Both wrist joints of a hand-moved teleoperation arm turn on a shaft like this, which also carries the magnet for the angle sensor. Measure along the axis from the face of the metal plate that the shaft is screwed to.

- Plate: 2 or 3 mm thick. Its 6.2 mm hole has a flat 2.3 from the centre, which sets the angle. Four M2 screws come through it on a 14 circle.
- Bearings: two MR148 (8 x 14 x 4), from 3.6 to 7.6 and from 13.1 to 17.1. Their inner rings are pressed on.
- A stack of washers ends at 20.1. An 8 mm circlip, 0.8 thick, holds it with 25 N.
- Magnet: 6 x 2.5 mm, facing a sensor board at 24.5 with a gap of 2.
- Load: 2.6 N m across the axis.
- The arm's mass counts. 800 a year.

Nearly everything here is round about one axis and the bearing fit is fine, so the shaft is turned from 6061-T6 bar. Driven tools on the same lathe cut the flat and the four screw holes. Aluminium is also non-magnetic and leaves the sensor's field alone.

An 18 mm flange, 3 mm thick, is tapped for the four M2 screws. Its 6 mm spigot has a flat at 2.2 mm that fits the plate's hole and fixes the magnet's angle. A 9.2 mm shoulder next to the flange touches only the first bearing's inner ring. The journal is 8.005 mm for a light press.

A 4 mm bore saves weight. The section still has 47 mm³, so 2.6 N m gives 55 MPa.

The tip is at 22.5 mm, with a pocket of 6.1 mm for the magnet. The circlip's groove, 7.6 mm across, lies round that pocket and leaves a wall of 0.75 mm. That is thin, but it lies beyond the bearings and carries only loads along the axis.

CAD program (CadQuery, mm):

```python
"""Wrist shaft."""

import cadquery as cq

MAGNET_T = 2.5
MAGNET_POCKET = 6.1
BEARINGS = {"6802": (15, 24, 5), "6702": (15, 21, 4), "6801": (12, 21, 5), "MR148": (8, 14, 4)}
FLANGE_T, HINGE_SEAT, SLEEVE_LIP, NOSE_LONG = 3, 3.6, 1.4, 4
SEAT_LONG = {"6801": 20, "MR148": 13.5}  # 13 N m at the shoulder puts 870 N on each 6801 (C0 1040 N), 2.6 N m at the wrist 275 N on each MR148 (C0 385 N)
SHAFT_PRESS = 0.005
NOSE_D = 8
SHOULDER_STEP = 1.2
DRAG = {8: (8.2, 14, 0.5), 15: (15.2, 24, 1)}  # by shaft: bore, outside, thickness
SHIM = {8: 0.5, 15: 0}  # picked from 0.1 to 0.9 in tenths, so that the wave washer stands within 0.05 of its working height
WAVE = {8: (8.2, 14, 0.15, 0.6), 15: (15.2, 22, 0.25, 0.9)}  # bore, outside, sheet, working height
CLIP = {8: (7.6, 0.8, 1.5, 3.2, 2.4, 1.8, 1.2), 15: (14.3, 1, 2.2, 3.6, 3.4, 3.3, 1.7)}  # DIN 471: groove, thickness, back, lug height and width, gap, holes
GROOVE_PLAY = 0.1
SEAT_END = {bearing: HINGE_SEAT + long for bearing, long in SEAT_LONG.items()}
LIP_END = {bearing: end + SLEEVE_LIP for bearing, end in SEAT_END.items()}
TIP = {bearing: end + NOSE_LONG for bearing, end in LIP_END.items()}
WRIST_FLANGE_D, WRIST_BOLT_R, WRIST_SPIGOT_D, WRIST_SPIGOT, WRIST_FLAT, WRIST_BORE = 18, 7, 6, 2, 2.2, 4  # both wrist joints; the spigot's flat clocks the flange


def turned(outline):
    """A solid of revolution about z through (diameter, z) corners."""
    return (
        cq.Workplane("XZ")
        .polyline([(d / 2, z) for d, z in outline])
        .close()
        .revolve(360, (0, 0), (0, 1))
    )


def clip_face(shaft, lip_end):
    """Where the circlip lies: behind the drag washer, the shim and the wave washer."""
    return lip_end + DRAG[shaft][2] + SHIM[shaft] + WAVE[shaft][3]


def groove(shaft, lip_end):
    """The circlip's groove: diameter, start, end."""
    return CLIP[shaft][0], clip_face(shaft, lip_end) - GROOVE_PLAY, clip_face(shaft, lip_end) + CLIP[shaft][1]


def journal(bearing):
    """The diameter that a bending joint's bearings are pressed on."""
    return BEARINGS[bearing][0] + SHAFT_PRESS


def grooved(shaft, lip_end, over=0):
    d, start, end = groove(shaft, lip_end)
    return [(shaft + over, start), (d, start), (d, end), (shaft + over, end)]


def magnet_end(d, tip):
    return [(d, tip - 0.3), (d - 0.6, tip), (MAGNET_POCKET, tip), (MAGNET_POCKET, tip - MAGNET_T), (0, tip - MAGNET_T)]


def shaft_shoulder(d, flange, seat):
    return [(d + SHOULDER_STEP, flange), (d + SHOULDER_STEP, seat), (d, seat)]


def make_wrist_shaft():
    d = journal("MR148")
    shaft = turned([
        (0, -WRIST_SPIGOT),
        (WRIST_SPIGOT_D - 0.6, -WRIST_SPIGOT),
        (WRIST_SPIGOT_D, 0.3 - WRIST_SPIGOT),
        (WRIST_SPIGOT_D, 0),
        (WRIST_FLANGE_D, 0),
        (WRIST_FLANGE_D, FLANGE_T),
        *shaft_shoulder(d, FLANGE_T, HINGE_SEAT),
        *grooved(NOSE_D, LIP_END["MR148"], SHAFT_PRESS),
        *magnet_end(d, TIP["MR148"]),
    ])
    flat = (
        cq.Workplane("XY")
        .box(2 * WRIST_SPIGOT_D, WRIST_SPIGOT_D, 2 * WRIST_SPIGOT, centered=(True, False, False))
        .translate((0, -WRIST_FLAT - WRIST_SPIGOT_D, -2 * WRIST_SPIGOT))
    )
    bore = (
        cq.Workplane("XY", origin=(0, 0, FLANGE_T))
        .circle(WRIST_BORE / 2)
        .extrude(TIP["MR148"] - FLANGE_T)
    )
    bolts = cq.Workplane("XY").polarArray(WRIST_BOLT_R, 0, 360, 4).circle(1).extrude(FLANGE_T)
    return shaft.cut(flat).cut(bore).cut(bolts)


result = make_wrist_shaft()
```
